This lever passes a hand's motion to a snap spring; one per switch, 2,000 a year, indoors.

Datum: its axis. Angles run from upright toward the back, with the switch ON. It is fixed to a Ø16 hub and carries a Ø8 crank pin at radius 28, angle 240°. It turns 128° forward to OFF, passing dead centre at 60°. From 80° its pin moves the contacts, which part by 91°.

A Ø8 drive pin, 38 mm above the axis, moves from 18 mm behind it (ON) to 48 mm in front (OFF). It must take the lever past dead centre both ways. Opening, the lever must then run at least 35° ahead of the pin. If the contacts stick, the pin must force the lever beyond 91° by OFF.

Loads: drive pin 100 N, spring 153 N. Keep within 75 mm radius; a plate 39 mm behind the axis ends 8 mm below it.

The lever needs a fork much wider than its pin. The gap runs from 19° to 82.5°, so after dead centre the spring can throw the lever about 50° before the rear prong catches the drive pin.

The front prong decides what happens when contacts stick. A straight prong at 19° would leave the lever at about 74° with the pin at OFF, short of the 80° at which the contacts begin to move. I bend its tip back to 42° at 67 mm radius. The pin then bears on the sloping tip and brings the lever to about 94°, past the 91° needed.

The rear prong ends at 57 mm radius and stays above the cut plate at ON. A lobe surrounds the crank pin's hole.

The outline is laser-cut from 4 mm S355. Both holes are reamed, because the hub and pin are brazed in and must stand true; zinc plating follows.

The model, in CadQuery:

```python
"""Snap disc."""

from math import cos, radians, sin
import cadquery as cq

BAR = 4
PIN_D = 8
ROTOR_SWING = 48
MAKE_RUN = 12
PAST_CENTRE = ROTOR_SWING + MAKE_RUN  # of the disc at ON
FORK_FRONT, FORK_TIP, FORK_REAR = 19, 42, 82.5  # the gap lets the disc run ahead of the hand; the bent tip forces stuck blades out
CRANK_R = 28
DISC_HUB = (16, 10, 17)  # outside, bore, length: it reaches past the spring's line


def turned(point, angle, about=(0, 0)):
    c, s = cos(radians(angle)), sin(radians(angle))
    return about[0] + point[0] * c - point[1] * s, about[1] + point[0] * s + point[1] * c


def dial(radius, angle, *corner):
    """A place beside the lever's axis; the angle runs from upright toward the back."""
    return *turned((0, radius), -angle), *corner


CRANK_ON = 180 + PAST_CENTRE
CRANK_PIN = dial(CRANK_R, CRANK_ON)


def outline(*corners):
    """A polygon; a third number rounds that corner."""
    points = [c[:2] for c in corners]
    sketch = cq.Sketch().polygon(points + points[:1])
    for x, y, radius in [c for c in corners if len(c) == 3]:
        sketch = sketch.reset().vertices(cq.selectors.NearestToPointSelector((x, y, 0))).fillet(radius)
    return sketch.reset()


profile = outline(
    dial(57, FORK_REAR + 9, 2), dial(57, FORK_REAR, 2), dial(31, FORK_REAR, 4), dial(31, FORK_FRONT, 4), dial(44.5, FORK_FRONT, 4),
    dial(67, FORK_TIP, 1), dial(68, FORK_TIP - 9, 3), dial(50, FORK_FRONT - 15, 10), dial(20, -65, 10),
    dial(39, CRANK_ON + 14, 7), dial(39, CRANK_ON - 14, 7), dial(18, 160, 10),
)

disc = cq.Workplane("XY").placeSketch(profile).extrude(BAR)
disc = disc.cut(cq.Workplane("XY").circle(DISC_HUB[0] / 2).extrude(BAR))
disc = disc.cut(cq.Workplane("XY").pushPoints([CRANK_PIN]).circle(PIN_D / 2).extrude(BAR))

result = disc
```
